All outside connections of a bench machine (300 a year) sit on this part, which shows through an opening in the rear skin, 164 wide and from 7 to 90 mm above the base plate. It lies against the skin's inner face; the base has M4 threads at x ±82, 15 mm inside that face, and the skin has screw holes at x ±70, 100 above the base. It holds a C14 inlet (body 28 x 48, flange 48 x 54, M3 screws 40 apart), three M22 units with 27 mm flanges for network, USB and a gas regulator, and an M14 gas fitting with an 18 mm flange, and it must withstand plugs being pushed in and pulled out daily.

Plugs push the panel inward, and a plate held only at its foot would give. So it is held at both ends: a folded foot, 24 deep, is screwed to the base, and the upper edge rises to 109 mm, where two pressed-in M4 nuts tie it to the rear skin.

It is one bend in 1.9 mm galvanised steel, 180 wide, so it laps the opening by 8 mm on each side. The laser cuts all openings in the flat: 28.4 x 48.4 for the inlet, three of 22.4 and one of 14.3, each a little over its unit.

The inlet goes to one side, at x -55, where its flange still clears the opening's edge by 3 mm. The round units share the rest, with 7 mm between inlet and gas fitting. The inlet's screws get pressed-in M3 nuts, so they are driven from outside with nothing to hold behind the panel.

The model, in FreeCAD:

```python
"""Socket panel. The outer face is y = 0; z counts from the bench, and the base plate's top is at 70.7."""

import math

import FreeCAD as App
import Part
from FreeCAD import Vector

FRONT = Vector(0, -1, 0)
UP = Vector(0, 0, 1)
SIDES = (-1, 1)


def pair(x, *rows):
    """Places at -x and +x in each row."""
    return [(s * x, v) for v in rows for s in SIDES]


CLINCH = {3: (4.2, 6.3, 1.5), 4: (5.4, 7.9, 2)}  # shank, body, height
DEPTH = 420
SKIN = 1.9
REAR = DEPTH - SKIN
BASE_TOP = 70.7
SOCKETS_W, SOCKETS_H, SOCKETS_LIP, SOCKETS_SCREWS = 180, 97, 12, pair(82, REAR - 15)
LIP_SCREWS = pair(70, BASE_TOP + SOCKETS_H + 3)  # the rear panel takes the push of the plugs
INLET = (-55, 120)
INLET_SCREWS = pair(20, 0)
GAS_INLET, REGULATOR, USB, NETWORK = (-15, 94), (-10, 141), (58, 100), (40, 141)


def drill(shape, points, way, d, depth):
    return shape.cut([Part.makeCylinder(d / 2, depth, Vector(*p), way) for p in points])


def on_y(y, places):
    return [(x, y, z) for x, z in places]


def about(centre, places):
    return [(centre[0] + u, centre[1] + v) for u, v in places]


def folded(x, depth, low, high, thickness, radius):
    """The section of a bent sheet at x: a flange and a wall, and the inside radius."""
    outer = radius + thickness
    cy, cz = -outer, low + outer

    def at(y, z):
        return Vector(x, y, z)

    def bend(r):
        k = r * math.sqrt(0.5)
        return Part.Arc(at(cy, cz - r), at(cy + k, cz - k), at(cy + r, cz)).toShape()

    edges = [
        Part.makeLine(at(-depth, low), at(cy, low)),
        bend(outer),
        Part.makeLine(at(0, cz), at(0, high)),
        Part.makeLine(at(0, high), at(-thickness, high)),
        Part.makeLine(at(-thickness, high), at(-thickness, cz)),
        bend(radius),
        Part.makeLine(at(cy, low + thickness), at(-depth, low + thickness)),
        Part.makeLine(at(-depth, low + thickness), at(-depth, low)),
    ]
    return Part.Face(Part.Wire(edges))


section = folded(-SOCKETS_W / 2, 24, BASE_TOP, BASE_TOP + SOCKETS_H + SOCKETS_LIP, SKIN, SKIN)
plate = section.extrude(Vector(SOCKETS_W, 0, 0))
plate = drill(plate, [(x, y - REAR, BASE_TOP) for x, y in SOCKETS_SCREWS], UP, 5, SKIN)
plate = drill(plate, on_y(0, [REGULATOR, USB, NETWORK]), FRONT, 22.4, SKIN)
plate = drill(plate, on_y(0, [GAS_INLET]), FRONT, 14.3, SKIN)

# C14 inlet with switch and fuse
inlet = Part.makeBox(28.4, SKIN, 48.4, Vector(INLET[0] - 28.4 / 2, -SKIN, INLET[1] - 48.4 / 2))
inlet = inlet.makeFillet(2, [e for e in inlet.Edges if abs(e.Length - SKIN) < 1e-6])
plate = plate.cut(inlet)

plate = drill(plate, on_y(0, about(INLET, INLET_SCREWS)), FRONT, CLINCH[3][0], SKIN)
plate = drill(plate, on_y(0, LIP_SCREWS), FRONT, CLINCH[4][0], SKIN)

result = plate
Part.show(result)
```
